The rod of a 63 mm air cylinder leaves through this cap, which also brings air to the rod side. Datum: centre of the face resting on the barrel, z up.

- Barrel below: 63 mm bore, 82.5 x 76 outside; a 4 mm air passage arrives at (-34, 20.5).
- Two O-rings seal the cap to the barrel: 66 x 1.5 round the bore, 4.5 x 1.5 round the air passage.
- The piston stops at z -2 against a rubber ring 40/20 x 3.
- A 12 mm rod passes through. Its bought seal, 12 x 18 x 4.5, goes in from above, and a flat plate covers it.
- 4 x 12 pins: one at (36.5, -12) with 7.5 mm in the barrel, two at (20, 30) and (-20, -30) with 7.5 mm standing above.
- Four M6 screws pass at x ±32, y ±29. Height above the barrel at most 12 mm, or they lose thread.
- 6 bar, about 2,200 N upwards.
- Quantity: 500 a year.

Seal, rubber ring and air crossing all have to fit within 12 mm of height. I use 10 mm of 6061-T6, milled from plate and hard anodised.

From above, the rod seal gets an 18 mm seat 5 mm deep. From below, the rubber ring's seat reaches 1 mm above the barrel face. That leaves a 4 mm web between them. The ring stands 0.5 mm proud of the 1.5 mm spigot, which puts the piston's stop at z -2.

Air rises from the barrel's passage to mid-height, crosses in a drilling from the left side and comes down at (-16, 20.5). That is 26 mm from the axis, outside the rubber ring, so the ring can't cover it. An M5 plug closes the drilling's outer end. It has 2.5 mm of metal above and below, but only 1.35 mm under its inner end, where the seat of the passage's O-ring is cut 1.15 mm deep. That is enough, as 6 bar pushes on the plug with only 12 N.

The 62.92 mm spigot centres the barrel. Each pin is pressed 4.5 mm deep, leaving the 7.5 mm asked for.

The part in build123d (millimetres):

```python
"""Cylinder head."""

from math import radians, tan
from build123d import *

WIDTH, DEPTH, CORNER_R = 82.5, 76, 8
HEAD_T = 10
GROOVE_X, GROOVE_R, GROOVE_DEEP = 25.5, 1, 0.5
EDGE, LEAD = 0.3, 0.4  # broken outer edges, lead-in at holes
POINT_ANGLE = 140  # drill points
PORT_X = 16
TIE_PITCH = (64, 58)
TIE_CLEAR = 6.6
DOWEL_DRILL = 3.8
DOWEL_PRESS = 3.98
HEAD_DOWEL_SEAT = 4.5
REAM_ROOM = 1
CLOCK_DOWEL = (36.5, -12)
STACK_DOWELS = [(20, 30), (-20, -30)]
BORE = 63
SPIGOT_D, SPIGOT_H = BORE - 0.08, 1.5
FACE_GROOVE_OD, FACE_GROOVE_W, AIR_RING_SEAT, RING_DEEP = 69.2, 2.1, 7.6, 1.15
PAD_SEAT_D = 40.6
PAD_SEAT = 2.5
AIR_X = -34
AIR_Y = 20.5
AIR_D = 4
AIR_PAST = 1
PLUG_D = 5
PLUG_CORE = 4.2
PLUG_THREAD = 6.3
ROD_CLEAR = 12.5
CUP_D = 18
CUP_SEAT = 5
ABOVE = (Align.CENTER, Align.CENTER, Align.MIN)
BELOW = (Align.CENTER, Align.CENTER, Align.MAX)
DOWN = (180, 0, 0)
LEFT = (0, -90, 0)


def half_section(points):
    """The half section of a round piece: (radius, z) points about the z axis."""
    with BuildSketch(Plane.XZ) as section:
        Polygon(*points, align=None)
    return section.sketch


def blind_hole(*steps, mouth=LEAD):
    """A drilled hole down from the origin: (diameter, depth) steps, a lead-in and the drill's point."""
    points, top = [(0, 0)], mouth
    if mouth:
        points.append((steps[0][0] / 2 + mouth, 0))
    for d, depth in steps:
        points += [(d / 2, -top), (d / 2, -depth)]
        top = depth
    points.append((0, -depth - d / 2 / tan(radians(POINT_ANGLE / 2))))
    with BuildPart() as hole:
        revolve(half_section(points), Axis.Z)
    return hole.part


def seat(d, depth, mouth=LEAD, far=0.0):
    """A flat-bottomed seat down from the origin; with far, a through hole with a lead-in at both ends."""
    r = d / 2
    end = [(r, far - depth), (r + far, -depth)] if far else [(r, -depth)]
    with BuildPart() as hole:
        revolve(half_section([(0, 0), (r + mouth, 0), (r, -mouth), *end, (0, -depth)]), Axis.Z)
    return hole.part


def dowel_hole(d, depth):
    return blind_hole((d, depth), (DOWEL_DRILL, depth + REAM_ROOM), mouth=EDGE)


def plugged_drilling():
    """The cross drilling from the left side that joins the barrel's air passage to the hole down onto the piston."""
    return blind_hole((PLUG_D, PLUG_THREAD), (PLUG_CORE, WIDTH / 2 - PORT_X), mouth=EDGE)


def groove_places():
    return [(sx * GROOVE_X, sy * (DEPTH / 2 + GROOVE_R - GROOVE_DEEP)) for sx in (-1, 1) for sy in (-1, 1)]


def stack_block(height):
    """A length of the stack's section with broken edges, its four grooves and the stack screws' holes."""
    with BuildPart() as block:
        with BuildSketch():
            RectangleRounded(WIDTH, DEPTH, CORNER_R)
        extrude(amount=height)
        chamfer(block.edges().filter_by(Plane.XY), EDGE)
        with Locations(*groove_places()):
            Cylinder(GROOVE_R, height, align=ABOVE, mode=Mode.SUBTRACT)
        with GridLocations(*TIE_PITCH, 2, 2):
            Cylinder(TIE_CLEAR / 2, height, align=ABOVE, mode=Mode.SUBTRACT)
    return block.part


def spigot():
    """The pilot that centres the barrel, without the shock pad's seat."""
    r = SPIGOT_D / 2
    with BuildPart() as pilot:
        revolve(half_section([(0, 0), (r, 0), (r, SPIGOT_H - EDGE), (r - EDGE, SPIGOT_H), (0, SPIGOT_H)]), Axis.Z)
    return pilot.part


def face_groove():
    with BuildPart() as groove:
        Cylinder(FACE_GROOVE_OD / 2, RING_DEEP, align=BELOW)
        Cylinder(FACE_GROOVE_OD / 2 - FACE_GROOVE_W, RING_DEEP, align=BELOW, mode=Mode.SUBTRACT)
    return groove.part


with BuildPart() as head:
    add(stack_block(HEAD_T))
    # The underside closes the barrel
    with Locations(Location((0, 0, 0), DOWN)):
        add(spigot())
        add(face_groove(), mode=Mode.SUBTRACT)
    with Locations(Location((0, 0, -SPIGOT_H), DOWN)):
        add(seat(PAD_SEAT_D, PAD_SEAT), mode=Mode.SUBTRACT)
    with Locations(Location((*CLOCK_DOWEL, 0), DOWN)):
        add(dowel_hole(DOWEL_PRESS, HEAD_DOWEL_SEAT), mode=Mode.SUBTRACT)
    # Rod passage and rod seal's seat
    with Locations((0, 0, HEAD_T)):
        Hole(ROD_CLEAR / 2)
        add(seat(CUP_D, CUP_SEAT), mode=Mode.SUBTRACT)
    with Locations(*[(x, y, HEAD_T) for x, y in STACK_DOWELS]):
        add(dowel_hole(DOWEL_PRESS, HEAD_DOWEL_SEAT), mode=Mode.SUBTRACT)
    # Air to the rod side: up from the barrel's passage, across, and down onto the piston
    with Locations(Location((AIR_X, AIR_Y, 0), DOWN)):
        add(blind_hole((AIR_RING_SEAT, RING_DEEP), (AIR_D, HEAD_T / 2 + AIR_PAST), mouth=0), mode=Mode.SUBTRACT)
    with Locations(Location((-PORT_X, AIR_Y, -SPIGOT_H), DOWN)):
        add(blind_hole((AIR_D, SPIGOT_H + HEAD_T / 2 + AIR_PAST), mouth=0), mode=Mode.SUBTRACT)
    with Locations(Location((-WIDTH / 2, AIR_Y, HEAD_T / 2), LEFT)):
        add(plugged_drilling(), mode=Mode.SUBTRACT)

result = head.part
```
